In the pole faces of a four-pole, 1,800 rpm alternator rotor, conductors must carry the currents that calm speed swings and uneven phase loads. Each lies in an 8.09 mm hole through a 280 mm steel stack, 115 mm from the shaft axis, and must be joined electrically to a 3.04 mm copper plate with 8.14 mm holes at either end. The pull outward is about 4,100 m/s², the windings beside it may reach 180 °C, and 6,400 are used a year.

Low resistance decides the material: ETP copper, the same metal as the plates, so the joints can be brazed. Drawn rod of 7.938 mm is a stock size and slides into the stack with 0.15 mm to spare and into the plates with 0.2 mm, a gap that braze fills. No machining is needed beyond the saw.

Stack and plates measure 286.1 mm together. I cut the bar to 290.1 mm, so 2 mm stands out at each end and gives the braze a fillet to climb.

The bar weighs 0.13 kg, so it presses outward with about 525 N. Over 280 x 7.9 mm of steel that is 0.24 MPa, and the hole alone can hold it. It stays bare for brazing.

The part in build123d (millimetres):

```python
"""Damper bar."""

from build123d import *

CORE_X = (295, 575)
DAMPER_D = 7.938
DAMPER_T = 3.04
X, Y, Z = Vector(1, 0, 0), Vector(0, 1, 0), Vector(0, 0, 1)
WAYS = {"x": X, "y": Y, "z": Z}


def across(axis, at):
    return {"x": Plane.YZ.offset(at), "y": Plane.XZ.offset(-at), "z": Plane.XY.offset(at)}[axis]


def both(half):
    return -half, half


def repeated(sketch, places):
    return Sketch([place * face for face in sketch.faces() for place in places])


def at_centres(sketch, centres):
    return repeated(sketch, [Pos(*centre) for centre in centres])


def discs(d, centres=((0, 0),), bore=0):
    with BuildSketch() as s:
        Circle(d / 2)
        if bore:
            Circle(bore / 2, mode=Mode.SUBTRACT)
    return at_centres(s.sketch, centres)


def pad(axis, span, sketch, mode=Mode.ADD):
    """Extrudes a sketch over a span of an axis, or of a plane's normal."""
    low, high = sorted(span)
    plane, way = (axis.offset(low), axis.z_dir) if isinstance(axis, Plane) else (across(axis, low), WAYS[axis])
    return extrude(plane * sketch, high - low, dir=way, mode=mode)


POLE_L = CORE_X[1] - CORE_X[0] + 2 * DAMPER_T
DAMPER_L = POLE_L + 4
d = DAMPER_D
length = DAMPER_L

with BuildPart() as p:
    pad("x", both(length / 2), discs(d))

result = p.part
```
